The motor driver of a laboratory robot should slide out of its case on a carrier, so that it can be wired and tested on the bench. Design that carrier.

- The case is a straight enclosure, 79 mm wide inside and 336 mm long between its end plates.
- Ledges along both side walls hold the carrier from below and above, with a gap of 4.3 mm between them. The upper ledges reach 4 mm inward.
- The driver is 60 × 184 mm and sits in the middle. Its base is 4 mm thick, with four 4.5 mm holes on a 44 × 172 mm pattern, for M4 × 8 screws from above.

The driver weighs about 0.5 kg and gives off heat at up to 25 A; a fan blows through the case. Each robot has two drivers, so six carriers a year.

A flat plate is enough, because the ledges hold both long edges. At 4 mm thick it slides in the 4.3 mm gap with little rattle. An M4 × 8 screw passes through the driver's 4 mm base and ends flush with the plate's underside, so there are no nuts to hold inside a case.

I leave 0.3 mm all round: 78.4 mm wide in 79, and 335.4 mm long in 336. The end plates then keep the tray from sliding without clamping it. The 3 mm corner radii help it to enter.

Aluminium, 6061-T6, draws heat from the driver's base and spreads it to the air stream, which a plastic sheet wouldn't.

The outline is laser-cut. The four holes are drilled and tapped M4 afterwards.

The part in build123d (millimetres):

```python
"""Driver tray."""

from build123d import *

CASE_W = 85
CASE_L = 336
CASE_WALL = 3
TRAY_T = 4
TRAY_PLAY = 0.3
DRIVER_HOLES = (44, 172)


def grid(size, at=(0, 0)):
    """The four corners of a hole pattern."""
    return [(at[0] + i * size[0] / 2, at[1] + j * size[1] / 2) for i in (-1, 1) for j in (-1, 1)]


with BuildPart() as tray:
    with BuildSketch():
        RectangleRounded(CASE_W - 2 * CASE_WALL - 2 * TRAY_PLAY, CASE_L - 2 * TRAY_PLAY, 3)
        with Locations(*grid(DRIVER_HOLES)):
            Circle(4 / 2, mode=Mode.SUBTRACT)  # M4
    extrude(amount=TRAY_T)

result = tray.part
```
